A teacher swings the electrode of a spark machine by this handle, while the metal in front of it may be at 37.5 kV.

The handle butts against a flat on the electrode's pivot, a ring about 6.9 mm across outside. A 4 mm steel rod, threaded M4, stands 20 mm out of that flat on the centre line. Swinging the electrode takes up to 180 Nmm about an axis 4.3 mm in front of the flat. Fingertips will hold the last 30 mm, and they must stay at least 50 mm from the pivot's metal. The machine has to fit a cupboard, so the handle may reach no more than 100 mm from the flat. Room air can be damp, and the surface must go on insulating. Yearly need: 600.

Length comes from safety: 30 mm for the fingertips and 50 mm of clear surface make 80 mm. I take 82 mm, well inside the 100 mm allowed. The rod goes in 20 mm, so 62 mm of handle beyond it has no metal inside.

The material is rigid black PVC, which insulates well and takes up almost no water. Wood would conduct on a damp day. At 600 a year, turning from rod is cheaper than paying for a mould.

A 10 mm diameter is easy to hold between fingers and leaves 3 mm of wall round the M4 thread. The thread is 20 mm long, five diameters, because plastic threads are weak; epoxy keeps it from turning. The hole is drilled 3 mm deeper to give the tap room. Holding the handle 65 mm from the axis, the hand needs 180 / 65 = 2.8 N. Both ends are rounded to 0.8 mm.

CAD program (FreeCAD, mm):

```python
"""Handle."""

import FreeCAD as App
import Part
from FreeCAD import Vector

ROD_D = 4
HANDLE_D = 10
HANDLE_L = 82
HANDLE_GRIP = 20
SPARE = 3


def bore(d, depth):
    """A blind hole that runs along +Z and ends in a drill point."""
    hole = Part.makeCylinder(d / 2, depth)
    point = Part.makeCone(d / 2, 0, 0.18 * d, Vector(0, 0, depth))
    return hole.fuse(point)


d = HANDLE_D
length = HANDLE_L
thread = ROD_D
depth = HANDLE_GRIP

grip = Part.makeCylinder(d / 2, length)
rims = [e for e in grip.Edges if isinstance(e.Curve, Part.Circle)]
grip = grip.makeFillet(0.8, rims)

result = grip.cut(bore(thread, depth + SPARE))
Part.show(result)
```
